- Thumb latch that holds a disk tray's lever shut. The thumb pushes it right; a spring returns it.
- Datum: tray's centreline x, front face y, mid-height z, in mm.
- Lever: its lip fills x 18.4 to 19.9, z ±3.5, with its front at y 3.8. The lever's face lies in front of y 1.5, and its ribs end at y 5 beyond z ±3.5.
- Housing: a web from y 7.3 to 8.5 has two slots, x 14.5 to 26.8, from z 3.1 to 5.3 above and below, and a middle slot, x 20.2 to 26.4, z ±1.7. Two ribs at z ±2.3 offer a sliding face at y 3.8, and a stop at x 27.2.
- Spring: 3 across, axis at y 10.3, left end at x 23; 1.7 to 3.5 N.
- Loads: 19 N forward from the lip; 50 N from the thumb.
- Fitted from the front without tools; must stand out by colour; V-0 not required.
- 500 cycles. 100,000 a year.

It slides, snaps and shows the user where to press, so orange acetal does all three: low friction, high snap strain and its own colour. A two-plate mould parts at the back of the pad.

- **Hook:** the pad's nose starts at x 18.6 and covers the lip by 1.3 mm. Its back is square to the lever's pull, so the 19 N has no sideways part.
- **Pad:** 2 mm thick, with a 0.85 mm dish for the thumb.
- **Legs:** 1.1 mm thick with 0.7 mm barbs that catch behind the web. Each bends 0.5 mm to pass its slot: 1.5 × 1.1 × 0.5 / 4.9² = 3.4 % strain, once at assembly.
- **Guide:** the legs are 9 mm long and run on as wings behind the lever's ribs. That is three times the stroke, against tilting.
- **Post:** 3.1 mm high in the 3.4 mm slot; it carries the spring's whole end coil.

The part in OpenSCAD (millimetres):

```openscad
/* Slider. */

$fn = 96;

EPS = 0.01;

HEIGHT = 18;
MID = HEIGHT / 2;  // half the tray's height; the slider is drawn about z = 0, the tray's mid-height
DRAFT = 0.6;
SLOPE = tan(DRAFT);
DEPTH = 12.5;
RIB = 1.2;
WEB_Y = 7.3;  // back of the latch recess
FRAME_TIP = 5;
CATCH_Y = 3.8;

PAD_NOSE = 18.6;
PAD_L = 20.4;
PAD_R = 25.1;
PAD_Y = 1.8;
PAD_Z = 5.1;
PAD_NOSE_Z = 3.4;
PAD_HOLLOW = 1;
NOSE_FILLET = 1.5;
END_FILLET = 0.4;
PAD_CHAMFER = 0.3;

DISH_X = 21.2;
DISH_R = 4;
DISH_DEPTH = 0.85;

// snap legs
LEG_L = 14.5;
LEG_R = 23.5;
LEG_T = 1.1;
BARB = 0.7;
BARB_L = 2;
WING_Y = FRAME_TIP + 0.6;  // the legs run on behind the lever, as a long guide
BARB_Y = WEB_Y + RIB + 0.2;

// seat of the latch spring
POST_R = 23;
POST_W = 3.1;
SPRING_Y = 10.3;

// Extrudes towards the front from a plane across the tray.
module at_y(y) {
    translate([0, y, 0]) rotate([90, 0, 0]) children();
}

// A block from the back of the pad to y1, narrowing towards the back.
// It starts EPS inside the pad.
module drafted_block(x0, x1, z0, z1, y1) {
    w = x1 - x0;
    h = z1 - z0;
    length = y1 - CATCH_Y + EPS;
    inset = 2 * SLOPE * length;
    translate([(x0 + x1) / 2, CATCH_Y - EPS, (z0 + z1) / 2])
        rotate([-90, 0, 0])
            linear_extrude(height = length, scale = [1 - inset / w, 1 - inset / h])
                square([w, h], center = true);
}

tip = BARB_Y + BARB_L;
inner = PAD_Z - LEG_T;
lean = SLOPE * (BARB_Y - CATCH_Y);

// beyond the pad's corner the leg is a wing that passes behind the lever's end
module lever_space() {
    at_y(WING_Y)
        linear_extrude(height = WING_Y)
            polygon([
                [0, PAD_NOSE_Z], [PAD_NOSE, PAD_NOSE_Z], [PAD_L, PAD_Z], [PAD_L, MID], [0, MID]
            ]);
}

// one leg; its barb catches behind the web
module leg() {
    difference() {
        intersection() {
            translate([LEG_L - EPS, 0, 0])
                rotate([90, 0, 90])
                    linear_extrude(height = LEG_R - LEG_L + 2 * EPS)
                        polygon([
                            [CATCH_Y - 2 * EPS, inner - 0.2], [CATCH_Y, inner - 0.2],
                            [CATCH_Y + 0.5, inner], [tip, inner + 0.1], [tip, PAD_Z - 0.1],
                            [BARB_Y + 0.5, PAD_Z + BARB], [BARB_Y, PAD_Z + BARB],
                            [BARB_Y, PAD_Z + lean], [CATCH_Y, PAD_Z], [CATCH_Y - 2 * EPS, PAD_Z]
                        ]);
            drafted_block(LEG_L, LEG_R, 0, MID, tip + EPS);
        }
        lever_space();
    }
}

function arc(center, r, from, to, steps = 24) = [
    for (i = [0 : steps])
        let (a = from + (to - from) * i / steps)
            center + r * [cos(a), sin(a)]
];

// Outline of the pad in x and z, moved inwards by inset.
function pad_outline(inset) =
    let (
        hollow_r = (PAD_Z * PAD_Z + PAD_HOLLOW * PAD_HOLLOW) / (2 * PAD_HOLLOW),
        hollow_x = PAD_R - PAD_HOLLOW + hollow_r,
        end_z = PAD_Z - END_FILLET,
        end_a = asin(end_z / (hollow_r + END_FILLET)),
        end_x = hollow_x - (hollow_r + END_FILLET) * cos(end_a),
        nose_a = atan2(PAD_Z - PAD_NOSE_Z, PAD_L - PAD_NOSE),
        nose_x = PAD_NOSE + NOSE_FILLET,
        nose_z = PAD_NOSE_Z - NOSE_FILLET * tan((90 - nose_a) / 2),
        hollow = arc([hollow_x, 0], hollow_r + inset, 180 + end_a, 180 - end_a, 32),
        upper = concat(
            arc([end_x, end_z], END_FILLET - inset, -end_a, 90),
            [[PAD_L + inset * tan(nose_a / 2), PAD_Z - inset]],
            arc([nose_x, nose_z], NOSE_FILLET - inset, 90 + nose_a, 180)
        )
    )
    concat(
        [for (i = [1 : len(hollow) - 2]) hollow[i]],  // its ends belong to the fillets
        upper,
        [for (i = [len(upper) - 1 : -1 : 0]) [upper[i][0], -upper[i][1]]]
    );

// thumb pad; its nose holds the lever's catch
module pad() {
    thickness = CATCH_Y - PAD_Y;
    outline = pad_outline(0);
    front = pad_outline(PAD_CHAMFER);
    n = len(outline);
    at_y(CATCH_Y)
        polyhedron(
            points = concat(
                [for (p = outline) [p[0], p[1], 0]],
                [for (p = outline) [p[0], p[1], thickness - PAD_CHAMFER]],
                [for (p = front) [p[0], p[1], thickness]]
            ),
            faces = concat(
                [[for (i = [0 : n - 1]) i]],
                [for (k = [0, n], i = [0 : n - 1])
                    let (j = (i + 1) % n)
                        [k + i, k + n + i, k + n + j, k + j]],
                [[for (i = [n - 1 : -1 : 0]) 2 * n + i]]
            ),
            convexity = 4
        );
}

module dish() {
    translate([DISH_X, PAD_Y + DISH_DEPTH - DISH_R, 0])
        cylinder(h = HEIGHT, r = DISH_R, center = true);
}

// post for the spring
module post() {
    drafted_block(
        PAD_L, POST_R + SLOPE * (SPRING_Y - CATCH_Y), -POST_W / 2, POST_W / 2, DEPTH - 0.3
    );
}

union() {
    difference() {
        pad();
        dish();
    }
    post();
    leg();
    mirror([0, 0, 1]) leg();
}
```
